Welders change the wire reel on a robot by hand, in gloves, and this part keeps the reel on its hub; allow 200 N along the axis when the robot swings. The hub ends in an M36 x 4 internal thread, and the reel, with a bore of up to 53 mm, stands 2 to 5 mm beyond the hub's end, depending on its width. Inside the hub a 16 mm hexagon nut sits on a spindle whose tip lies 7 mm below the hub's end. Under the nut is a washer 30 mm across, whose outer face lies 21.5 mm below the hub's end. The yearly need is 300.

I make this a hand nut, turned from acetal bar: it is light, does not rust and runs dry on the hub's thread.

The head is 60 mm across and 12 mm thick, a good size for a gloved hand. It laps a centred 53 mm bore by 3 mm all round, and 200 N on that ring is about 0.4 MPa. A glove slips on smooth acetal, so a plain rim would not do at any size: eight flutes, milled 3 mm deep with a 12 mm cutter, give the fingers a hold. They are deeper than the rim's 2 mm chamfer, so they open fully on the outer face, and they end 3 mm short of the face that bears on the reel, which stays a whole ring.

The stub has 16 mm of thread, four turns, so a change is quick. A neck 30 mm thick and 6 mm long lies between thread and head. It lets the cap screw down on to a narrow reel as well as a wide one.

The stub is hollow, 22 mm across and 16 mm deep, because the nut measures 18.5 mm over its corners. With the narrowest reel the spindle's tip still has 3 mm of room, and the stub's end stays 1.5 mm off the washer. A 2 mm chamfer at the stub's end leads the thread in.

CAD program (FreeCAD, mm):

```python
"""Spool cap. Z runs outward along the hub's axis. The cap is drawn on the widest reel: the hub's end lies at z = 271 and the head's inner face at z = 276."""

import FreeCAD as App
import Part
from FreeCAD import Vector

PITCH = {36: 4}
LEAD_IN = 0.5


def half_section(profile):
    """The sketch that is revolved about Z."""
    points = [Vector(r, 0, z) for r, z in profile]
    return Part.Face(Part.makePolygon(points + points[:1]))


SPOOL_Y = (173, 276)
CAP_THREAD, CAP_STUB, CAP_HOLLOW, CAP_GRIP = 36, 22, 22, (60, 12)  # the cap is a hand nut, screwed into the hub
FLUTES, FLUTE_R, FLUTE_DEPTH, FLUTE_END = 8, 6, 3, 3  # grip for a gloved hand; the flutes end that far from the face on the reel
cap_end, cap_relief = SPOOL_Y[1] - CAP_STUB, SPOOL_Y[1] - 1.5 * PITCH[CAP_THREAD]
SPOOL_CAP_PROFILE = [
    (CAP_HOLLOW / 2, cap_end),
    (CAP_THREAD / 2 - 2, cap_end),
    (CAP_THREAD / 2, cap_end + 2),
    (CAP_THREAD / 2, cap_relief),
    (15, cap_relief),
    (15, SPOOL_Y[1]),
    (CAP_GRIP[0] / 2 - LEAD_IN, SPOOL_Y[1]),
    (CAP_GRIP[0] / 2, SPOOL_Y[1] + LEAD_IN),
    (CAP_GRIP[0] / 2, SPOOL_Y[1] + CAP_GRIP[1] - 2),
    (CAP_GRIP[0] / 2 - 2, SPOOL_Y[1] + CAP_GRIP[1]),
    (0, SPOOL_Y[1] + CAP_GRIP[1]),
    (0, cap_relief),
    (CAP_HOLLOW / 2, cap_relief),
]

part = half_section(SPOOL_CAP_PROFILE).revolve(Vector(0, 0, 0), Vector(0, 0, 1), 360)
flute = Part.makeCylinder(
    FLUTE_R,
    CAP_GRIP[1] + 1 - FLUTE_END,
    Vector(CAP_GRIP[0] / 2 - FLUTE_DEPTH + FLUTE_R, 0, SPOOL_Y[1] + FLUTE_END),
)
part = part.cut([flute.rotated(Vector(0, 0, 0), Vector(0, 0, 1), 360 * k / FLUTES) for k in range(FLUTES)])

result = part
Part.show(result)
```
